Fixed housing of a hollow servo actuator, 50 mm across. Stations in mm from the customer's frame, angles from one radius.

- Frame: M3 screws, 6 deep, 44 circle, 110/230/350°.
- Cover: stations 0 to 5.5, with 5.1 holes round those screws; its M2 screws on 44 circle, 85/205/325°.
- Driver board: front face 8.6, M2 screws on 41.2 circle, 68/188/308°. Its socket, 13.6 wide at 270°, reaches 7.0.
- Turning encoder wheel: 27 across, up to 12.8. Circlip: 13.9 to 14.9, needs 22.6 when opened.
- Live 1 mm pins: radius 16.6, -15/30/75/105/120°.
- Two 21 × 4 bearings, starting at 16.5 and 35.
- Winding board: bore 26.2, from 17.8 to 19.
- Stator: bore 24, from 22 to 37; key 3 wide, top 11.45 from the axis, at -25°.
- Turning sleeve: bore 46.3, from 15.

Loads: 200 N sideways at station 46; 0.9 N m. Dry, indoors. 1,000 a year.

One piece must carry the bearings, the stator and the frame's screws, so that no joint lies between them. It is turned from 6061-T6 bar, then milled. Both bearing seats and the stator's seat are cut in one chucking, which keeps them in line.

The seats are 21.02 mm, with play for retaining compound, and each ends at a shoulder. The hub is 23.92 mm outside, under a bonded stator. Its keyway is 3.08 mm wide and clocks the motor's pins to their 2.5 mm holes.

Three 4.9 mm posts rise through the cover to the frame, so the M3 screws load the base and not the cover. At 200 N × 46 mm over 33 mm, a post takes 279 N, or 24 MPa. Its third of the side force, 67 N on an arm of 5.5 mm, bends it by at most 37 MPa more. That makes 61 MPa, where 6061-T6 yields at 240 or above.

Lugs in the 47 mm room hold the cover screws. Forward of 8.6 mm they widen into ledges for the board. A lip of 45.7 mm reaches 1 mm into the sleeve with 0.3 mm of gap, to keep coarse grit out without rubbing. Dust finer than the gap can still pass.

The model, in build123d:

```python
"""Base."""

import math
from build123d import *

DIAMETER = 50
EDGE = 0.5  # flare at the keyway's mouth
SEAM = 0.15  # chamfer where two outer pieces meet
LEAD_IN = 0.3  # chamfer at seats and spigots
RUN_GAP = 0.3  # across the axis, between what turns and what stands
COVER_END = 5.5
ROOM_D = 47  # the board's room in cover and base
LUG_D = 37.2  # inside the three lugs that hold the screws
LUG_ROOT, LUG_NOSE = 2.5, 1.2  # radii at a lug's ends
COVER_LUG = (78, 119)  # from and to
BASE_LUG = (61, 119)  # in front of the board they are longer, and carry it
THIRDS = (0, 120, 240)
BOLT_CIRCLE = 44
SCREW_ANGLE = 85
POST_ANGLE = SCREW_ANGLE + 25
POST_HOLE = 5.1
POST_D = POST_HOLE - 0.2
M3, M3_DRILL, M3_MOUTH = 3, 2.5, 3.4
M2 = 2
M2_DRILL = 1.6
POST_THREAD, POST_DRILLED = 7, 8.5  # depths
LUG_THREAD, LUG_DRILLED = 5.8, 7  # depths
LEDGE_THREAD, LEDGE_DRILLED = 4.2, 5.4  # depths under the board
BOARD_SCREW_CIRCLE = 41.2
BOARD_SCREW_ANGLE = 68
BASE_END = 14.5
FLOOR_AT = 13.5
LIP_END = 16  # the lip reaches into the sleeve
SHOULDER_D, HUB_ROOT = 25.6, 0.6  # carries the stator; chamfer where it meets the floor
HUB_PLAY = 0.08  # bond line under the stator
HUB_RELIEF = (0.8, 0.2)  # width and depth of the undercut at the shoulder
KEY_W, KEY_AT = 3, 11.45  # a key in the stator's bore clocks it, and with it the five pins; its width, and its top from the axis
KEYWAY_W, KEYWAY_AT = KEY_W + HUB_PLAY, KEY_AT - 0.1  # the flanks of key and keyway are held to 0.02
HUB_BORE = 19.8  # between the two bearings' shoulders
RECESS_D, RECESS_END = 23, 15.4  # room for the circlip, opened
LEAD_HOLE = 2.5  # through the floor, for each contact pin
BEARING_D = 21
BEARING_W = 4
REAR_BEARING_AT, FRONT_BEARING_AT = 16.5, 35
REAR_BEARING_END = REAR_BEARING_AT + BEARING_W
HUB_END = FRONT_BEARING_AT + BEARING_W
BEARING_BOND = 0.02  # play for the compound
SEAT_D = BEARING_D + BEARING_BOND
STATOR_BORE = 24
STACK_AT = 22
STATOR_CLOCK = -25  # angle of the first tooth and of the key
PIN_OUT, NTC_PINS = 16.6, (105, 120)  # one pin at each bridge and these two: they mate one way only
SLEEVE_BORE = 46.3
LIP_D = SLEEVE_BORE - 2 * RUN_GAP
BOARD_T = 1.6
LEDGE_AT = 8.6  # the board lies on three ledges of the base
BOARD_AT = LEDGE_AT - BOARD_T
BRIDGES = (-15, 30, 75)  # angles of the three half bridges
SOCKET_W = 13.6
NOTCH_W, NOTCH_END = SOCKET_W + 0.6, BOARD_AT + 0.2  # through the rims of cover and base: the cover shuts only with its notch over the socket


def polar(radius, angle, side=0):
    """The point at that radius and angle, moved by side square to the radius."""
    c, s = math.cos(math.radians(angle)), math.sin(math.radians(angle))
    return radius * c - side * s, radius * s + side * c


SCREW_SPOTS = [polar(BOLT_CIRCLE / 2, SCREW_ANGLE + a) for a in THIRDS]
POST_SPOTS = [polar(BOLT_CIRCLE / 2, POST_ANGLE + a) for a in THIRDS]
BOARD_SCREW_SPOTS = [polar(BOARD_SCREW_CIRCLE / 2, BOARD_SCREW_ANGLE + a) for a in THIRDS]
PIN_SPOTS = [polar(PIN_OUT, a) for a in (*BRIDGES, *NTC_PINS)]


def half_section(corners, start=0):
    """The section of a turned piece through corners (diameter, station, chamfer), with z = 0 at station start."""
    with BuildSketch(Plane.XZ) as section:
        Polygon(*[(d / 2, z - start) for d, z, *_ in corners], align=None)
        for d, z, size in (c for c in corners if len(c) == 3):
            chamfer(section.vertices().sort_by_distance((d / 2, z - start, 0))[0], size)
    return section.sketch


def room(lug, play=0):
    """The outline of the board's room: a circle less three lugs."""
    with BuildSketch() as outline:
        Circle(ROOM_D / 2)
        with BuildSketch(mode=Mode.PRIVATE) as lugs:
            with PolarLocations(0, len(THIRDS)):
                Polygon(polar(LUG_D / 4, lug[0]), polar(DIAMETER, lug[0]), polar(DIAMETER, lug[1]), polar(LUG_D / 4, lug[1]), align=None)
            Circle(LUG_D / 2, mode=Mode.SUBTRACT)
        add(lugs.sketch, mode=Mode.SUBTRACT)
        corners = lambda d: [v for v in outline.vertices() if abs(math.hypot(v.X, v.Y) - d / 2) < 0.01 and any(abs((math.degrees(math.atan2(v.Y, v.X)) - end + 60) % 120 - 60) < 0.01 for end in lug)]
        fillet(corners(ROOM_D), LUG_ROOT)
        fillet(corners(LUG_D), LUG_NOSE)
        if play:
            offset(amount=-play)
    return outline.sketch


def blind_hole(d, thread, core, drilled):
    """A tapped or reamed hole that runs from z = 0 towards +z, with the drill's point."""
    with BuildPart() as hole:
        revolve(half_section([(0, 0), (d, 0), (d, thread), (core, thread), (core, drilled), (0, drilled + core / 2 * math.tan(math.radians(20)))]), Axis.Z)
    return hole.part


def sink(d):
    """A 90 degree countersink that runs from z = 0 towards +z."""
    with BuildPart() as cone:
        Cone(d / 2, 0, d / 2, align=(Align.CENTER, Align.CENTER, Align.MIN))
    return cone.part


hub = STATOR_BORE - HUB_PLAY
neck, neck_end = hub - 2 * HUB_RELIEF[1], STACK_AT + HUB_RELIEF[0]
with BuildPart() as base:
    revolve(half_section([
        (LUG_D, COVER_END), (DIAMETER, COVER_END, SEAM), (DIAMETER, BASE_END, LEAD_IN), (LIP_D, BASE_END), (LIP_D, LIP_END, LEAD_IN),
        (SHOULDER_D, LIP_END, HUB_ROOT), (SHOULDER_D, STACK_AT), (neck, STACK_AT), (neck, neck_end), (hub, neck_end), (hub, HUB_END, LEAD_IN),
        (SEAT_D, HUB_END, LEAD_IN), (SEAT_D, FRONT_BEARING_AT), (HUB_BORE, FRONT_BEARING_AT), (HUB_BORE, REAR_BEARING_END), (SEAT_D, REAR_BEARING_END),
        (SEAT_D, RECESS_END, LEAD_IN), (RECESS_D, RECESS_END), (RECESS_D, FLOOR_AT, LEAD_IN), (LUG_D, FLOOR_AT)]), Axis.Z)
    with BuildSketch(Plane.XY.offset(COVER_END)):  # the board's room, down to its ledges
        add(room(COVER_LUG))
    extrude(amount=LEDGE_AT - COVER_END, mode=Mode.SUBTRACT)
    with BuildSketch(Plane.XY.offset(LEDGE_AT)):  # and between them to the floor
        add(room(BASE_LUG))
    extrude(amount=FLOOR_AT - LEDGE_AT, mode=Mode.SUBTRACT)
    with BuildSketch(Plane.XY.offset(COVER_END)):  # notch for the socket
        Rectangle(NOTCH_W, DIAMETER, align=(Align.CENTER, Align.MAX))
    extrude(amount=NOTCH_END - COVER_END, mode=Mode.SUBTRACT)
    with BuildSketch():  # the posts come up through the cover
        with Locations(POST_SPOTS):
            Circle(POST_D / 2)
    extrude(amount=COVER_END)
    chamfer(base.edges().group_by(Axis.Z)[0], SEAM)
    with Locations(POST_SPOTS):
        add(blind_hole(M3, POST_THREAD, M3_DRILL, POST_DRILLED), mode=Mode.SUBTRACT)
        add(sink(M3_MOUTH), mode=Mode.SUBTRACT)
    with Locations([(x, y, COVER_END) for x, y in SCREW_SPOTS]):
        add(blind_hole(M2, LUG_THREAD, M2_DRILL, LUG_DRILLED), mode=Mode.SUBTRACT)
    with Locations([(x, y, LEDGE_AT) for x, y in BOARD_SCREW_SPOTS]):
        add(blind_hole(M2, LEDGE_THREAD, M2_DRILL, LEDGE_DRILLED), mode=Mode.SUBTRACT)
    with BuildSketch(Plane.XY.offset(FLOOR_AT)):  # ways for the contact pins
        with Locations(PIN_SPOTS):
            Circle(LEAD_HOLE / 2)
    extrude(amount=LIP_END - FLOOR_AT, mode=Mode.SUBTRACT)
    with BuildSketch(Plane.YZ.rotated((0, 0, STATOR_CLOCK)).offset(KEYWAY_AT)):  # the keyway runs out in the shoulder, and its mouth is flared
        with Locations((0, (STACK_AT + HUB_END) / 2)):
            SlotCenterToCenter(HUB_END - STACK_AT, KEYWAY_W, rotation=90)
        with Locations((0, HUB_END)):
            Trapezoid(KEYWAY_W + 2 * EDGE, EDGE, 45, rotation=180, align=(Align.CENTER, Align.MIN))
    extrude(amount=SHOULDER_D / 2 - KEYWAY_AT, mode=Mode.SUBTRACT)

result = base.part
```
